We need 600 a year of the ring that closes a small ball thrust bearing in a gearhead and forms its rear track. It seats on a steel rim, Ø77 outside and Ø67 inside, with sixteen M2.5 threads on Ø72; that seat is the datum. Sixty loose 3 mm balls on Ø62.5 have their centres 2 mm in front of it and run on a disc that pushes with up to 200 N. The disc must turn with about 0.01 mm of play at each ball row. Its Ø58.5 hub passes through the ring and floats 0.5 mm sideways. A turning collar of Ø70 passes 6.5 mm behind the datum, and screw heads must stay clear of it. Everything runs in grease.

The load is small, 200 / 60 = 3.3 N a ball, but the track must be hard and its depth exact. The ring is 100Cr6, turned and drilled on the end of a tube, parted off, hardened through, then ground on back, seat, spigot and raceway, as the track's depth counts from the seat. The wheel may leave a radius of up to 0.2 mm between seat and spigot, which the 0.3 mm chamfer of the rim's bore clears.

A plate 2 mm thick puts the 2.5 mm screw heads 4.5 mm behind the seat, which leaves the collar 2 mm. A spigot of Ø66.98 enters the rim's bore by 1.5 mm and centres the track on the other half of the bearing.

The raceway has a 1.6 mm radius, slightly wider than the balls. It is open towards the axis for the grinding wheel, since the disc's hub keeps the balls from falling inward. The Ø59.5 bore leaves that hub its 0.5 mm of float.

The part in build123d (millimetres):

```python
"""Retainer plate. Its seat on the rim, the datum, lies at z = 36.5, and z runs toward the rear."""

import math
from build123d import *

C02, C03, C05, C1 = [("chamfer", size) for size in (0.2, 0.3, 0.5, 1)]
SLIP = 0.02  # comes off the diameter of a centring spigot
CLEARANCE = {2.5: 2.9, 4: 4.5, 5: 5.5, 6: 6.6}
BALL_D = 3
BALL_PCD = 62.5
BALL_PLAY = 0.01
RACE_R, RACE_FLANK, RACE_SHOULDER = 1.6, 60, 1
DISC_Z = 31.5
DISC_T = 1.5
BALL_ZS = (DISC_Z - BALL_PLAY - BALL_D / 2, DISC_Z + DISC_T + BALL_PLAY + BALL_D / 2)
PLATE_RACE_Z = BALL_ZS[1] + BALL_D / 2
RACE_CORNER_D = BALL_PCD + 2 * RACE_R * math.tan(math.radians(RACE_FLANK / 2))
RACE_EDGE_D = RACE_CORNER_D + 2 * RACE_SHOULDER / math.tan(math.radians(RACE_FLANK))
RETAINER_D = 77
RETAINER_BORE = 67
RETAINER_RIM_Z = 36.5
PLATE_BORE, PLATE_FRONT_Z, PLATE_Z = 59.5, PLATE_RACE_Z - RACE_SHOULDER, 38.5
PLATE_SCREWS = 16
PLATE_PCD = 72
PLATE_SCREW_M = 2.5
PLATE_OUTSIDE = [(RETAINER_BORE - SLIP, PLATE_FRONT_Z, C03), (RETAINER_BORE - SLIP, RETAINER_RIM_Z), (RETAINER_D, RETAINER_RIM_Z), (RETAINER_D, PLATE_Z)]
PLATE_RACEWAY = [(RACE_EDGE_D, PLATE_FRONT_Z), (RACE_CORNER_D, PLATE_RACE_Z, ("radius", RACE_R)), (PLATE_BORE, PLATE_RACE_Z, C02)]


def section(outside, inside=()):
    """The half section of a turned piece, from its outer and inner outline. Without an inner one it is solid."""
    corners = [*outside, *reversed(inside or [(0, outside[0][1]), (0, outside[-1][1])])]
    with BuildSketch(Plane.XZ) as half:
        Polygon(*[(d / 2, z) for d, z, *_ in corners], align=None)
        for d, z, (kind, size) in [corner for corner in corners if len(corner) == 3]:
            vertex = half.vertices().sort_by_distance((d / 2, z, 0))[0]
            chamfer(vertex, size) if kind == "chamfer" else fillet(vertex, size)
    return half.sketch


def spaced(count, start=0):
    return [start + 360 * k / count for k in range(count)]


def on_circle(pcd, angles):
    return [(pcd / 2 * math.cos(math.radians(a)), pcd / 2 * math.sin(math.radians(a))) for a in angles]


def plain_hole(d, depth):
    """A flat-bottomed hole from z = 0 down, as a body to take away."""
    with BuildPart(mode=Mode.PRIVATE) as hole:
        Cylinder(d / 2, depth, align=(Align.CENTER, Align.CENTER, Align.MAX))
    return hole.part


def from_rear(z, places):
    return [Pos(x, y, z) for x, y in places]


PLATE_SCREW_PLACES = on_circle(PLATE_PCD, spaced(PLATE_SCREWS))

with BuildPart() as plate:
    revolve(section(PLATE_OUTSIDE, [*PLATE_RACEWAY, (PLATE_BORE, PLATE_Z)]), Axis.Z)
    with Locations(from_rear(PLATE_Z, PLATE_SCREW_PLACES)):
        add(plain_hole(CLEARANCE[PLATE_SCREW_M], PLATE_Z - RETAINER_RIM_Z), mode=Mode.SUBTRACT)

result = plate.part
```
